Two spring-loaded balls hold a motor's valve spool at either end of its travel. One retainer closes each ball's bore and backs up its spring. Distances are from the spool's axis.
- Port: 7/16-20, SAE J1926, with its face at 46.5 mm, in a round recess 36 mm across and 9 mm deep. Seal: 8.92×1.83 O-ring.
- Spring: 6.2 mm outside. It starts at 23.2 mm, on the back of a 6 mm ball guide, and must be 28 mm long with the ball at rest. The ball moves out by 1.6 mm as the spool passes.
- The spring's length sets the holding force, so its seat must not depend on tightening.
- Oil at up to 103 bar; outdoors.
- 1,200 a year.

The spring has to end at 23.2 + 28 = 51.2 mm, which is 4.7 mm beyond the port's face. So the retainer is a hollow plug: a 6.5 mm bore runs through the threaded stud and on into the head. The head bottoms on the port's face, which fixes the spring's length at any torque that the neck can bear.

I turn it from 15.875 mm hexagon bar in free-cutting steel, so the flats need no milling, then tumble and zinc plate it. The head is 9 mm high, flush with the recess, and leaves 4.3 mm of steel behind the spring. A socket has nearly 9 mm of room around the corners.

The weakest place is the 9.25 mm neck beside the O-ring, with 34 mm² of steel round the bore. Oil over the 12.45 mm port mouth pushes with 1.25 kN, or 37 MPa there. Tightening loads it far more: at a nut factor of 0.2, 15 N·m pulls with about 6.7 kN, or 200 MPa before the twist is added, and cold-drawn bar yields at about 400 MPa. That holds the head down against the oil five times over, so tighten it to 15 N·m and no harder.

CAD program (FreeCAD, mm):

```python
"""Detent retainer. z = 0 is the port's face, 46.5 mm from the spool's axis, and z points away from the spool."""

from math import cos, radians, sin, sqrt

import FreeCAD as App
import Part
from FreeCAD import Vector

INCH = 25.4
THREAD_D = 11.113
THREAD_PITCH = INCH / 20
NECK_D = 9.25
NECK_LENGTH = 2.6
STUD = 9.1
BLOCK = 111
DETENT_WELL = 9
VALVE_D = 25.4
DETENT_BORE = 6.5
DETENT_SPRING_FITTED = 28  # 58 N; the two detents hold the spool with 130 N, and 190 N at a friction of 0.1
SPOOL_D = VALVE_D - 0.02
NOTCH_DEPTH = 1.7
BALL_D = 6.35
PLUNGER_L = 7
PLUNGER_SEAT = 5
DETENT_FLATS = 15.875
BALL_X = SPOOL_D / 2 - NOTCH_DEPTH + BALL_D / 2
PLUNGER_X = BALL_X + BALL_D / sqrt(2) - PLUNGER_SEAT / 2
DETENT_SEAT_X = PLUNGER_X + PLUNGER_L + DETENT_SPRING_FITTED
DETENT_POCKET_Z = DETENT_SEAT_X - (BLOCK / 2 - DETENT_WELL)


def corners(across):
    return across / cos(radians(30))


def bevel(across):
    """How far the bevel reaches down a hexagon's corners."""
    return 0.3 * (corners(across) - across)


def hexagon(across, height):
    """A hexagon with its upper corners bevelled."""
    inner, outer = across - 0.2, corners(across) + 0.2
    profile = Part.makePolygon([
        Vector(0, 0, 0),
        Vector(outer / 2, 0, 0),
        Vector(outer / 2, 0, height - bevel(across)),
        Vector(inner / 2, 0, height),
        Vector(0, 0, height),
        Vector(0, 0, 0),
    ])
    envelope = Part.Face(profile).revolve(Vector(0, 0, 0), Vector(0, 0, 1), 360)
    radius = corners(across) / 2
    points = [
        Vector(radius * cos(radians(angle)), radius * sin(radians(angle)), 0)
        for angle in range(0, 360, 60)
    ]
    prism = Part.Face(Part.makePolygon(points + points[:1])).extrude(Vector(0, 0, height))
    return prism.common(envelope)


def lead_in(pitch):
    return round(0.7 * pitch, 1)


def stud():
    """The end of a fitting that screws into a port."""
    neck = Part.makeCylinder(NECK_D / 2, NECK_LENGTH, Vector(0, 0, -NECK_LENGTH))
    lead = lead_in(THREAD_PITCH)
    tip = Part.makeCone(THREAD_D / 2 - lead, THREAD_D / 2, lead, Vector(0, 0, -STUD))
    thread = Part.makeCylinder(
        THREAD_D / 2, STUD - NECK_LENGTH - lead, Vector(0, 0, -STUD + lead)
    )
    return neck.multiFuse([thread, tip])


bore = Part.makeCylinder(DETENT_BORE / 2, STUD + DETENT_POCKET_Z, Vector(0, 0, -STUD))

result = hexagon(DETENT_FLATS, DETENT_WELL).fuse(stud()).cut(bore).removeSplitter()
Part.show(result)
```
